Near the exit of a stamping die, the front edge of the steel strip needs a support that also guides two lifters. Nothing is cut there. Positions are from the die's centre, and heights from the die plate underneath.

- The strip's underside comes down to height 35. Its edge runs at y −152.5.
- Lifters, 15.96 across, stand at (−384, −161) and (−319, −161). Springs push them up by 58 mm, until their 19.5 mm heads meet the support's underside. Each carries a spool, 24 across, that sinks 3 mm below the strip's underside in the shut die.
- An 8 mm pilot comes down at (−359, −139).
- With no strip in the die, a hardened pin with a 7.4 mm flat end lands at (−378, −186) with up to 14 kN.
- Room: x −446 to −230, y −197 to −124. A guide pin of the upper die comes down beyond the former; a forming steel stands and bent flanges hang beyond the latter.
- Strip oil is present.

Quantity: one this year.

With no cutting edge to keep, this rail needn't be hardened tool steel. The hardest knock comes from the pin in an empty die: 14,000 N / 43 mm² = 326 N/mm². Pre-hardened 42CrMo4, which yields at 650 or more, bears that, and can be milled and reamed as delivered.

The rail is 128 × 68 × 35 mm, enough to surround both lifters and reach under the strip's edge. Its top is ground level with the strip's lowest position.

Both lifter bores are reamed to 16 mm in one holding, which gives 0.04 mm of play. They stay 16 mm down to the underside, so the 19.5 mm heads can't pass and the rail is the lifters' upper stop.

Above each bore a pocket, 26 mm wide and 4.5 deep, takes the spool. The spool sinks 3 mm, and the 1.5 mm left keeps it off the floor. Below the pocket 30.5 mm of bore still guides the lifter.

The pilot passes through an 8.2 mm hole. Two screws and two dowels hold the rail, with the screw heads 2 mm under the face.

The model, in CadQuery:

```python
"""Exit front rail."""

import cadquery as cq

PRESS_FIT = 0.02
STRIP_W = 305
PITCH = 108
FIRST_STATION = 545
CLEARANCE = 0.1  # a side, round the pilot


def station(n):
    return FIRST_STATION - (n - 1) * PITCH


FRONT_PILOT = (68, -139)
PILOT_D = 8
PILOTS = [(station(10) + FRONT_PILOT[0], FRONT_PILOT[1])]
DIE_T = 35
BLOCK_Y = 195
RAIL_Y = 127
X0, X1 = -418, -290
LIFTER_D = 16
LIFTER_Y = (STRIP_W + LIFTER_D) / 2 + 0.5
LIFTERS = [(x, -LIFTER_Y) for x in (-384, -319)]
SPOOL_D = 24
SPOOL_FLANGE = 3
SPOOL_POCKET = SPOOL_D + 2
LIFTER_OVERTRAVEL = 1.5  # left under a spool in the shut die
SPOOL_POCKET_DEPTH = SPOOL_FLANGE + LIFTER_OVERTRAVEL
SCREW_D, SCREW_HOLE, SCREW_SEAT = 10, 11, 18
SINK = 2  # heads lie so far under the face
SEAT_R = 0.75


def seats(places, d, depth):
    """Flat-bottomed pockets in the top face, rounded at the floor."""
    return (
        cq.Workplane("XY", origin=(0, 0, DIE_T - depth))
        .pushPoints(places)
        .circle(d / 2)
        .extrude(depth)
        .faces("<Z")
        .edges()
        .fillet(SEAT_R)
    )


# M10 screws, 10 mm dowels
screws = [(-404, -180), (-351, -178)]
dowels = [(-407, -139), (-302, -183)]

result = (
    cq.Workplane("XY", origin=(X0, -BLOCK_Y, 0))
    .box(X1 - X0, BLOCK_Y - RAIL_Y, DIE_T, centered=False)
    .cut(seats(screws, SCREW_SEAT, SCREW_D + SINK))
    .cut(seats(LIFTERS, SPOOL_POCKET, SPOOL_POCKET_DEPTH))
    .faces(">Z")
    .workplane(origin=(0, 0, 0))
    .pushPoints(screws)
    .hole(SCREW_HOLE)
    .pushPoints(dowels)
    .hole(10 + PRESS_FIT)
    .pushPoints(LIFTERS)
    .hole(LIFTER_D)
    .pushPoints(PILOTS)
    .hole(PILOT_D + 2 * CLEARANCE)
)
```
